Design the wheel rim of a 1:28 toy truck. One design serves driven, idle and front wheels, six to a truck, 600,000 a year.

Measure outward from the wheel's inner plane. The steel axles are 3 mm across, knurled at the end, and stop between 9.9 and 10.3 mm. The bearing faces on the truck lie at −0.8 mm and must not rub.

The tyre is elastic. Its bore is 26.9 mm at 0.4 mm and 27.4 mm at 14.2 mm; then comes a recess 30.2 mm across, to 15.4 mm. Behind the recess are five notches, 1.6 mm wide and 1.8 mm long, out to a radius of 14.7 mm.

Loads are 3 N and 0.057 N m. From outside it should pass for a silver truck wheel.

The axle's knurl has to bite, the face needs fine relief, and it must take silver paint: ABS, injection moulded and then sprayed, does all three.

The hub is 6 mm across and stops 0.3 mm short of the bearing. Its blind bore, 2.96 mm, grips the 3 mm axle, and its floor at 10.3 mm sets how far the wheel goes on to the longer axles. The front wheels' pins end at 9.9 mm: pressed on to the floor, these two hubs would bind on their bearings, so a 0.3 mm shim between hub and bearing has to set them.

The barrel tapers from 28.0 mm at the flange toward the inner end, which gives draft and leads the tyre on. The 30 mm flange stops the tyre, and five keys behind it carry the torque. The mould parts behind the flange.

Ten holes of 3.1 mm go right through the dished web, and ten small studs stand round the hub as wheel nuts. Both are drawn along the axle, so they need no slides.

Between the bore's floor and its outer face a solid hub would be 4.6 mm deep beside walls of about 1.3 mm, and likely to sink where the silver shows it. So the bore's core pin has a tip 1.5 mm across that runs on to 13.4 mm. This leaves 1.5 mm under the face and about 2.2 mm round the tip; a wider tip would thin the hub further, but the ledge round it has to stop the axle.

The model, in build123d:

```python
"""Rim."""

import math
from build123d import *

DRAFT = 1.0
BORE_DRAFT = 0.6
GRIP = 0.04  # press fits, on the diameter
PIN_D = 3.0
WHEEL_W = 16.0
RIM_R = 15.0
BARREL_R = 14.0
TYRE_KEYS = 5
HUB_END, HUB_BORE_END = -0.5, 10.3
HUB_TIP_D, HUB_TIP_END = 1.5, 13.4  # the core pin's tip, which hollows the hub behind its face; the ledge round it stops the axle
RIM_HOLES = 10


def spot(axis, u, v, w):
    """The point (u, v) of a sketch that lies across the axis at w."""
    return Vector({"x": (w, u, v), "y": (u, w, v), "z": (u, v, w)}[axis])


def rect(u0, u1, v0, v1, r=0):
    return [(u0, v0, r), (u1, v0, r), (u1, v1, r), (u0, v1, r)]


def outline(axis, corners, w, inset=0, least=0.5):
    """A closed sketch through corners (u, v) or (u, v, radius), moved in by inset."""
    points = [Vector(c[0], c[1]) for c in corners]
    turn = math.copysign(1, sum(a.cross(b).Z for a, b in zip(points, points[1:] + points[:1])))
    arcs = []
    for k, corner in enumerate(corners):
        a, b = (points[k] - points[k - 1]).normalized(), (points[(k + 1) % len(points)] - points[k]).normalized()
        bend = math.atan2(a.cross(b).Z, a.dot(b))
        tip = points[k] + Vector(-a.Y - b.Y, a.X + b.X) * (turn * inset / (1 + a.dot(b)))
        r = max(corner[2] - inset * math.copysign(1, bend * turn), least) if corner[2:] and corner[2] else 0
        reach = r * math.tan(abs(bend) / 2)
        middle = tip + (b - a).normalized() * (r / math.cos(bend / 2) - r) if r else tip
        arcs.append([spot(axis, p.X, p.Y, w) for p in (tip - a * reach, middle, tip + b * reach)])
    edges = []
    for arc, following in zip(arcs, arcs[1:] + arcs[:1]):
        if arc[0] != arc[2]:
            edges.append(Edge.make_three_point_arc(*arc))
        if arc[2] != following[0]:
            edges.append(Edge.make_line(arc[2], following[0]))
    return Wire(edges)


def prism(axis, corners, a, b, draft=DRAFT, inset=0, edge=0):
    """The sketch extruded from a, where it has its size, to b, narrowing by the draft; edge rounds the rim at b."""
    way = spot(axis, 0, 0, b - a).normalized()
    solid = Solid.extrude(Face(outline(axis, corners, a, inset, 0.3 + abs(b - a) * math.tan(math.radians(draft)))), way * abs(b - a))
    if draft:
        sides = [f for f in solid.faces() if abs(f.normal_at().dot(way)) < 0.5]
        solid = solid.draft(sides, Plane(spot(axis, 0, 0, a), z_dir=way), draft)
    if edge:
        solid = solid.fillet(edge, solid.faces().sort_by(Axis((0, 0, 0), way))[-1].edges())
    return solid


def peg(axis, at, d, a, b, draft=BORE_DRAFT):
    """A round boss or core pin from a, where it is d across, to b."""
    plane, length = Plane(spot(axis, *at, a), z_dir=spot(axis, 0, 0, b - a)), abs(b - a)
    if not draft:
        return Solid.make_cylinder(d / 2, length, plane)
    return Solid.make_cone(d / 2, d / 2 - length * math.tan(math.radians(draft)), length, plane)


def turned(axis, at, profile):
    """A profile of (radius, place on the axis[, corner radius]) revolved about the axis through at."""
    face = Face(outline("y", profile, 0))
    return Plane(spot(axis, *at, 0), z_dir=spot(axis, 0, 0, 1)).location * Solid.revolve(face, 360, Axis.Z)


def socket(axis, at, d, a, b, lead=0.3, draft=0):
    """A seat from its mouth at a to b, where it is d across, with a lead-in."""
    way, mouth = math.copysign(1, b - a), d / 2 + abs(b - a) * math.tan(math.radians(draft))
    return turned(axis, at, [(0, a), (mouth + lead, a), (mouth, a + way * lead), (d / 2, b), (0, b)])


def cut(*solids):
    add(list(solids), mode=Mode.SUBTRACT)


def tyre_key():
    return prism("z", rect(BARREL_R - 0.8, RIM_R - 0.3, -0.8, 0.8), WHEEL_W - 1.8, WHEEL_W - 3.6, 3)


top = WHEEL_W - 0.6
with BuildPart() as rim:
    with BuildSketch(Plane.XZ):
        add(Face(outline("z", [
            (0, top - 0.5), (2.2, top - 0.5, 2), (2.9, top - 3), (4.2, top - 3, 1.5), (5.9, top - 1.1), (8.7, top - 1.1, 0.6), (9.3, top - 2.6), (12.8, top - 2.2, 0.8),
            (13.5, top), (RIM_R, top, 0.6), (RIM_R, top - 1.2), (BARREL_R, top - 1.2), (BARREL_R - 0.23, 1), (BARREL_R - 0.45, 0.4), (BARREL_R - 1.2, 0.4), (BARREL_R - 1.35, top - 3.6),
            (8.2, top - 3.9), (7.6, top - 2.4), (6.5, top - 2.4), (4.8, top - 4.3), (3, top - 4.3), (2.85, HUB_END), (0, HUB_END)], 0)))
    revolve(axis=Axis.Z)
    with PolarLocations(0, RIM_HOLES, 90):
        cut(peg("z", (11.1, 0), 3.1, top, top - 4.2))
    with PolarLocations(7.3, RIM_HOLES, 90 + 180 / RIM_HOLES):
        add(peg("z", (0, 0), 1.5, top - 1.3, top - 0.3, 12))
    with PolarLocations(0, TYRE_KEYS):
        add(tyre_key())
    cut(socket("z", (0, 0), PIN_D - GRIP, HUB_END, HUB_BORE_END), peg("z", (0, 0), HUB_TIP_D, HUB_BORE_END - 0.5, HUB_TIP_END))

result = rim.part
```
